- One of three equal planet gears in the first stage of a small gearbox; 4,500 a year.
- It runs between a fixed washer at z = 0 and its carrier's face at z = 6.2, and needs 0.1 mm of end play on each side.
- It turns on a 4.99 mm steel pin, 12.6 mm from the gearbox axis, that stands out of the carrier and ends at z = 0.4. Between them goes a bought plain bush: 5 mm bore, 7 mm outside, 5 mm long.
- It meshes with a sun of 18 teeth and a fixed ring of 54, module 0.7, 20°. Sun teeth are thinned and ring spaces widened by 0.04 mm; each mesh should have 0.08 mm of play.
- The sun brings up to 0.33 N m, shared by the three, in both directions. The planet turns on its pin at about 1,460 rpm at rated load.
- Life 5,000 hours in grease. The sun is pushed into mesh last, from the washer's side.

The centre distance fixes the tooth count: 2 x 12.6/0.7 - 18 = 18. Each tooth is thinned by 0.04 mm to complete the play.

The sun pushes with 330/(3 x 6.3) = 17.5 N and the ring with as much, on the opposite flank. Every tooth is therefore bent both ways in each turn, over 400 million times. Case-hardened 16MnCr5 gives hard flanks on a tough core. The bore is round, so it can be ground after hardening, with the gear held by its teeth. That trues the bore and centres it on the teeth; they keep their own distortion, which takes from the 0.08 mm of play and must stay a small part of it, as errors of the sun, ring and pins take from it too.

The pin carries twice the tooth force, 35 N. On the bush that is 35/(5 x 5) = 1.4 MPa, a light load for a plain bush.

The gear is 6 mm wide, which leaves the end play. The 5 mm bush sits 0.5 mm inside each face, so the steel faces take the rubbing and not the bush. Under the tooth roots, 1.9 mm of steel remains round the 7 mm bore.

Both ends have 0.5 mm tooth chamfers and 0.3 mm bore chamfers, so the gear can be fitted either way round.

The model, in CadQuery:

```python
"""First planet. z = 0 is the gear's own end face, which runs 0.1 mm from the washer (the brief's z = 0.1)."""

import math
import cadquery as cq

EDGE = 0.3  # chamfer of turned edges
MODULE = 0.7
PLANET_Z = 18
BACKLASH = 0.04
TOOTH_CHAMFER = 0.5  # leads the teeth into mesh
BUSH_D = 7
PLANET_1_W = 6


def polar(r, angle):
    return r * math.cos(math.radians(angle)), r * math.sin(math.radians(angle))


def gear_outline(teeth, addendum=1, dedendum=1.25, thinner=BACKLASH, turn=0):
    """Involute teeth; the first stands at the angle turn."""
    pitch, pressure = MODULE * teeth / 2, math.radians(20)
    base, root, tip = pitch * math.cos(pressure), pitch - dedendum * MODULE, pitch + addendum * MODULE
    involute = lambda a: math.tan(a) - a
    half = lambda r: math.degrees((math.pi * MODULE / 2 - thinner) / (2 * pitch) + involute(pressure) - involute(math.acos(base / r)))
    foot, step = max(base, root), 360 / teeth
    radii = [foot + (tip - foot) * i / 4 for i in range(5)]
    outline = cq.Workplane("XY").moveTo(*polar(root, turn - half(foot)))
    for a in (turn + step * i for i in range(teeth)):
        if root < foot:
            outline = outline.lineTo(*polar(foot, a - half(foot)))
        outline = (
            outline.spline([polar(r, a - half(r)) for r in radii[1:]], includeCurrent=True)
            .threePointArc(polar(tip, a), polar(tip, a + half(tip)))
            .spline([polar(r, a + half(r)) for r in reversed(radii[:-1])], includeCurrent=True)
        )
        if root < foot:
            outline = outline.lineTo(*polar(root, a + half(foot)))
        outline = outline.threePointArc(polar(root, a + step / 2), polar(root, a + step - half(foot)))
    return outline.close()


def spur_gear(teeth, width):
    """The teeth are chamfered at both ends."""
    tips, outline = MODULE * (teeth + 2), gear_outline(teeth, addendum=1.1)
    return (
        cq.Workplane("XY")
        .circle(tips / 2)
        .extrude(width)
        .edges("%CIRCLE")
        .chamfer(TOOTH_CHAMFER)
        .intersect(outline.extrude(width))
    )


width = PLANET_1_W

result = (
    spur_gear(PLANET_Z, width)
    .faces(">Z")
    .workplane()
    .hole(BUSH_D)
    .edges(cq.selectors.RadiusNthSelector(0))
    .chamfer(EDGE)
)
```
